The top of our dining table is an 18 mm board that has to look like a 36 mm slab. Please design what fills out the edge below the board at the table's two ends. 4,000 a year.

Take the inner edge of the half top as x = 0 and the table's centre line as y = 0. The board is 798 mm wide. Its end bows outward with a 3,199 mm radius to x = 599, and its corners have a 29 mm radius that starts at x = 548. A 1 mm band, 36 mm high, is glued round board and filler together. Straight strips, 30 mm wide, run along the sides as far as x = 530.

A felt, 20 x 380 x 1 mm, is stuck underneath, centred on x = 580. A spare leaf slides past below it, with its top 22 mm under the board. People lift and pull the table by this edge.

The band needs one smooth face to lie on, so the outer outline is exactly the board's: the same bow and the same corners. Routing the filler from 18 mm MDF gives that outline and the 36 mm edge in a single piece. A bent strip would need a former and would have joints at the corners.

The inner edge is a straight cut across the full width at x = 530. That is 18 mm before the corners start to curve, so the side strips can stay plain sawn lengths that butt square against it. It also makes the piece 69 mm deep at the middle. The felt, which lies from x = 570 to 590, is fully backed, and there is a broad face to glue to the board.

With the felt it hangs down 19 mm, so the leaf passes 3 mm below. There are no holes: glue holds it, and paint covers what shows underneath.

The model, in CadQuery:

```python
"""End strip."""

from math import asin, cos, sin
import cadquery as cq

BOARD = 18
TOP_W = 800
HALF_L = 600
END_R = 3200
CORNER_R = 30
BAND_T = 1
STRIP_L = 530
BOW = asin((TOP_W / 2 - CORNER_R) / (END_R - CORNER_R))  # half the angle of the bowed end
CORNER_X = HALF_L - END_R + (END_R - CORNER_R) * cos(BOW)  # where the long edge ends


def half_outline(inset, start=0):
    """The plan of a half from x = start outward, drawn in by inset."""
    r, y = CORNER_R - inset, TOP_W / 2 - inset
    blend_x, blend_y = CORNER_X + r * cos(BOW), y - r + r * sin(BOW)
    return (
        cq.Workplane("XY")
        .moveTo(CORNER_X, -y)
        .lineTo(start, -y)
        .lineTo(start, y)
        .lineTo(CORNER_X, y)
        .tangentArcPoint((blend_x, blend_y), relative=False)
        .threePointArc((HALF_L - inset, 0), (blend_x, -blend_y))
        .tangentArcPoint((CORNER_X, -y), relative=False)
        .close()
    )


result = half_outline(BAND_T, STRIP_L).extrude(BOARD)
```
